Needed: the last intermediate gear of a small drive that spins a toy's hoop. Distances along the shaft are from the left thrust face.

- Turns on a fixed 1 mm steel pin between thrust faces at 0 and 4.2.
- Driven by an acetal pinion: 10 teeth, module 0.3, shifted out by 0.35 module, teeth from 0 to 4.0, centre distance 6.9.
- Drives an acetal wheel: 39 teeth, module 0.4, shifted in by 0.35 module, teeth from 0.75 to 2.35, centre distance 9.8. That wheel floats 0.15 either way.
- A 7.4 mm flange turns on the driven wheel's axis from 3.15 to 4.05; clear it.
- 2,340 rpm; up to 14 mN m in a jolt.
- Dry indoor use, no regreasing.
- 100,000 a year.

The centre distances set the teeth: 2 × 6.9 / 0.3 - 10 = 36 on the wheel, and 2 × 9.8 / 0.4 - 39 = 10 on the pinion. Both mates are acetal, so this gear is nylon; unlike plastics wear each other less when dry.

The pinion is the weak place. 14 mN m at 2 mm is 7 N, and over the 1.6 mm of shared face that makes 7 / (1.6 × 0.4 × 0.3) = 36 MPa at the root. Its teeth are shifted out by 0.35 module to thicken them.

The pinion runs from 0.2 to 2.8 and the wheel from there to 4.0, so the wheel is 1.2 mm thick. That puts it 0.45 mm beyond the driven wheel's teeth. This gear can move 0.2 mm toward them and they 0.15 mm toward it, which leaves 0.1 mm clear at worst. A wheel that started at 2.6 would be 0.1 mm short of room, and the faces would touch and rub at the ends of their play. The wheel's 5.6 mm radius passes the flange by 0.5 mm.

The bore is 1.06, with a lead-in at each end. A 0.4 mm recess in the wheel keeps the gate's stub below the thrust face.

The part in CadQuery (millimetres):

```python
"""Second gear, built along z, which is the shaft; the left thrust face is at z = 2.1."""

import math
import cadquery as cq

MODULE, OUTPUT_MODULE, SHIFT, TIP_CUT, BACKLASH = 0.3, 0.4, 0.35, 0.1, 0.04      # the pinions' tips are cut back, to keep a land
PINION_TEETH = 10
SECOND_TEETH = 36
SECOND_X = (2.3, 4.9, 6.1)      # the wheel clears the driven wheel's teeth at the ends of both plays
GEAR_BORE_D = 1.06
GATE_SINK = 0.4


def polar(radius, degrees):
    return radius * math.cos(math.radians(degrees)), radius * math.sin(math.radians(degrees))


def slope(height, degrees):
    return height * math.tan(math.radians(degrees))


def tip_r(teeth, module=MODULE):
    return module * (teeth / 2 + 1 + (SHIFT - TIP_CUT if teeth == PINION_TEETH else -SHIFT))


def toothed(teeth, z0, z1, module=MODULE):
    """Involute teeth of 20 degrees, the first on +x; pinions are shifted out and wheels in."""
    shift, angle = SHIFT if teeth == PINION_TEETH else -SHIFT, math.radians(20)
    pitch = module * teeth / 2
    base, tip, root = pitch * math.cos(angle), tip_r(teeth, module), pitch + module * (shift - 1.25)
    involute = lambda a: math.tan(a) - a
    thickness = module * (math.pi / 2 + 2 * shift * math.tan(angle)) - BACKLASH
    half = lambda r: math.degrees(thickness / (2 * pitch) + involute(angle) - involute(math.acos(min(base / r, 1))))
    middle, step = (base + tip) / 2, 360 / teeth
    outline = cq.Workplane("XY", origin=(0, 0, z0)).moveTo(*polar(root, half(base) - step))
    for k in range(teeth):
        turn = k * step
        outline = (
            outline
            .lineTo(*polar(root, turn - half(base)))
            .lineTo(*polar(base, turn - half(base)))
            .threePointArc(polar(middle, turn - half(middle)), polar(tip, turn - half(tip)))
            .lineTo(*polar(tip, turn + half(tip)))
            .threePointArc(polar(middle, turn + half(middle)), polar(base, turn + half(base)))
            .lineTo(*polar(root, turn + half(base)))
        )
    return outline.close().extrude(z1 - z0)


def turned(points):
    return cq.Workplane("XZ").polyline(points).close().revolve(360, (0, 0), (0, 1))


def bore(d, z0, z1):
    """A through hole with a lead-in at each end."""
    r, mouth = d / 2, d / 2 + slope(0.3, 30)
    return turned([(0, z0), (mouth, z0), (r, z0 + 0.3), (r, z1 - 0.3), (mouth, z1), (0, z1)])


def recess(wheel_r, hub_d, face, depth):
    """Thins a wheel between its hub and its rim."""
    inner, outer, draft = hub_d / 2, wheel_r - 1.5, slope(depth, 5)
    return turned([(inner + draft, face - depth), (outer, face - depth), (outer + draft, face), (inner, face)])


def make_second_gear():
    return (
        toothed(PINION_TEETH, *SECOND_X[:2], OUTPUT_MODULE)
        .union(toothed(SECOND_TEETH, *SECOND_X[1:]))
        .cut(bore(GEAR_BORE_D, SECOND_X[0], SECOND_X[2]))
        .cut(recess(tip_r(SECOND_TEETH), 2.4, SECOND_X[2], GATE_SINK))
    )


result = make_second_gear()
```
